A servo lies in a pocket in the top of a racing aircraft's right wing, and its arm stands up into the wind. Cover both. Distances in mm are from the servo's shaft, with the wing's seat for the cover 6 above it. Ahead and aft are along the pushrod, whose front end points 21 degrees outboard of the line of flight.

- Pocket: from 22 ahead to 12 behind; from 29 inboard to 5.5 outboard of the arm's plane.
- Arm: tip 12.2 from the shaft, swings 45 degrees each way.
- Pushrod: 1.8 thick, hooked into the arm 10 from the shaft, 3.9 outboard of the arm's plane, with a bent tail 3.9 inboard. It leaves aft, rising about 5 degrees, and must never touch.
- The seat is foam. The cover must come off by hand for servo repair, without damage to the foam.
- Air at 170 km/h, sunlight.
- 5,000 a year.

At 170 km/h the air's pressure is 0.5 × 1.225 × 47² = 1.35 kPa. Over the cover's 19 cm² that could lift it with about 2.6 N, little enough for double-sided tape that peels off.

The tape needs land, so a flat flange of 43 × 44 mm reaches 3 to 6 mm past the pocket. It is cut away only under the blister. A half-round blister with 9 mm of radius inside rises over the arm. It clears the rod by about 1 mm. In front it runs out into a long elliptical nose, and behind it is open, so the rod passes out.

I injection-mould it in ASA, which stands sunlight better than ABS. The wall is 1.5 mm, thinning to 1.4 mm in the nose. Flange and blister both open downward, so a plain two-part tool makes it.

CAD program (build123d, mm):

```python
"""Right servo cover. X (U in the names) runs aft along the pushrod, Y (V) outboard, Z up.

The origin lies on the wing's seat, 62 behind the servo's shaft and 3.9 outboard of the arm's plane.
"""

import math
from build123d import *

PLASTIC_DRAFT = 1
SERVO_U = -62
SERVO_V = -8.5
ARM_Y = 4.6
COVER_U, COVER_V, COVER_T, BLISTER_R, BLISTER_NOSE = (-89, -46), (-36, 8), 1.5, 9, 21
ARM_V = SERVO_V + ARM_Y


def tan(degrees):
    return math.tan(math.radians(degrees))


def blister(radius, end):
    """A streamlined round body about the servo arm, from its nose to X = end."""
    start, nose = SERVO_U - 2, BLISTER_NOSE + radius - BLISTER_R
    with BuildPart() as body:
        with BuildSketch():
            with Locations((start, 0)):
                Ellipse(nose, radius)
            with Locations((start, 0)):
                Rectangle(40, 2 * radius, align=(Align.MIN, Align.CENTER))
            split(bisect_by=Plane.XZ)
        revolve(axis=Axis.X)
        split(bisect_by=Plane((end, 0, 0), z_dir=(-1, 0, -tan(PLASTIC_DRAFT))))
    return Pos(0, ARM_V, -0.5) * body.part


def cover_room():
    return blister(BLISTER_R, COVER_U[1] + 3)


with BuildPart() as cover:
    add(blister(BLISTER_R + COVER_T, COVER_U[1] - 0.3))
    split(bisect_by=Plane.XY)
    with BuildSketch():
        with Locations((sum(COVER_U) / 2, sum(COVER_V) / 2)):
            RectangleRounded(COVER_U[1] - COVER_U[0], COVER_V[1] - COVER_V[0], 3)
    extrude(amount=COVER_T)
    add(cover_room(), mode=Mode.SUBTRACT)

result = cover.part
```
